- Supports one corner of a thin plastic cover on a mobile robot's steel frame.
- Datum: the outer face of a vertical 6 mm steel rail, level with the underside of the cover's rim.
- The rail's top edge is 52 mm below the datum.
- The cover is held by an M5 screw from above, 47 mm out from the rail's face. Nobody can reach underneath once the cover is on.
- A 19 mm square stick-on cable mount needs a flat place on the upright, centred 33 to 59 mm below the datum.
- Load: 150 N downward at the screw, from someone leaning on the cover.
- Dry warehouse; the frame is painted as a whole.
- 4,000 a year.

An angle of sheet steel bridges the gap between rail and rim with one bend. I laser-cut it from 3 mm S235 and fold it with a 3 mm inside radius.

The upright is 70 mm high, so 18 mm of it overlaps the rail for welding. The top arm reaches 57 mm, 10 mm past the screw. A width of 30 mm leaves room for the cable mount. Under 150 N the upright bends with 150 x 45.5 = 6.8 N m, and 30 x 3 mm of steel then bears about 152 MPa, below the yield of 235.

The screw needs a captive thread, and 3 mm of sheet is thin for a tapped M5. The arm therefore has a 6.4 mm hole for a self-clinching nut. The bracket is painted together with the frame.

CAD program (build123d, mm):

```python
"""Shell bracket. Its origin lies on the rail's outer face, level with the underside of the shell's rim."""

from build123d import *

SHELL_SCREW_X = 243
PLATE_T = 6
RAIL_X = 190
RAIL_OUT = RAIL_X + PLATE_T
BRACKET_T, BRACKET_W = 3, 30
CLINCH_HOLE = {4: 5.4, 5: 6.4}


def folded(points, t, radius=None):
    """Section of a bent sheet along its middle line; the inside radius is one thickness unless it is given."""
    with BuildSketch(mode=Mode.PRIVATE) as section:
        with BuildLine() as middle:
            FilletPolyline(*points, radius=(radius or t) + t / 2)
        trace(middle.line, t)
    return section.sketch


BRACKET_REACH = SHELL_SCREW_X - RAIL_OUT
BRACKET_FOLD = [(BRACKET_T / 2, -70), (BRACKET_T / 2, -BRACKET_T / 2), (BRACKET_REACH + 10, -BRACKET_T / 2)]

with BuildPart() as bracket:
    with BuildSketch(Plane.XZ):
        add(folded(BRACKET_FOLD, BRACKET_T))
    extrude(amount=BRACKET_W / 2, both=True)
    with Locations((BRACKET_REACH, 0)):
        Hole(CLINCH_HOLE[5] / 2)

result = bracket.part
```
